A cleaning robot follows walls with an infrared distance sensor that looks out through its bumper. This part closes the opening in front of the sensor.

- Opening: 31 mm wide, 37 mm high, from 35 to 72 mm above the floor, corners of 1.2 mm radius. Each upright edge is up to 0.9 mm wider on one face of the wall, because the bumper's mould slides out sideways.
- Bumper wall: PC-ABS, curved about the robot's upright axis. Outside radius 179.4 mm at the opening's lower edge and 179.0 at its upper; inside radius 176.6 and 177.0.
- The outside must be flush, so that furniture doesn't catch it.
- Infrared passes; the sensor should not show.
- Knocks from outside must not push it in or out.
- Keep outside a radius of 170 mm, where the sensor stands.
- 200,000 a year.

The pane must pass infrared, hide what is behind it and take knocks. Smoked polycarbonate does all three, and it welds to the bumper's PC-ABS. It is injection moulded in a polished tool, since scratches in the steel would scatter the beam.

The front fills the opening with 0.15 mm to spare on each side, or about 1 mm at the edge that the slide widens on the outside, and follows the bumper's outer curve, so it lies flush. Behind the wall a flange 1.5 mm thick reaches 2.5 mm past the nominal opening. Where the mould's slide leaves the opening 0.9 mm wider, about 1.6 mm of overlap remains. A knock from outside presses the pane's flange away from the wall, and the weld has to hold it; the flange gives that weld its area. The flange's back stays outside a radius of 175 mm, 5 mm clear of the sensor's room.

CAD program (CadQuery, mm):

```python
"""Wall window."""

import math
import cadquery as cq

DEEP_DRAFT = 0.55
BODY_R = 179.5
SKIRT_Z = (21, 81.7)
OUTSIDE = (BODY_R, -1)
INSIDE = (176.5, 1)
FLANGE = (175, 1)
WALL_WINDOW = dict(half=15.5, z=(35, 72))


def cone_r(cone, z):
    return cone[0] + cone[1] * (z - SKIRT_Z[0]) * math.tan(math.radians(DEEP_DRAFT))


def band(outer, inner, z0=SKIRT_Z[0], z1=SKIRT_Z[1]):
    return (
        cq.Workplane("XZ")
        .polyline([(cone_r(inner, z0), z0), (cone_r(outer, z0), z0), (cone_r(outer, z1), z1), (cone_r(inner, z1), z1)])
        .close()
        .revolve(360, (0, 0, 0), (0, 1, 0))
    )


def window(spec, grow=0, r=2, reach=190):
    """A prism out through the skirt."""
    z0, z1 = spec["z"]
    return (
        cq.Workplane("XZ", origin=(0, -140, (z0 + z1) / 2))
        .rect(2 * (spec["half"] + grow), z1 - z0 + 2 * grow)
        .extrude(reach - 140)
        .edges("|Y")
        .fillet(r + grow)
    )


def pane(spec, r=2):
    """Flush in its window, with a flange behind the wall."""
    body = band(OUTSIDE, FLANGE).intersect(window(spec, -0.15, r))
    flange = band(INSIDE, FLANGE).intersect(window(spec, 2.5, r))
    return body.union(flange)


result = pane(WALL_WINDOW)
```
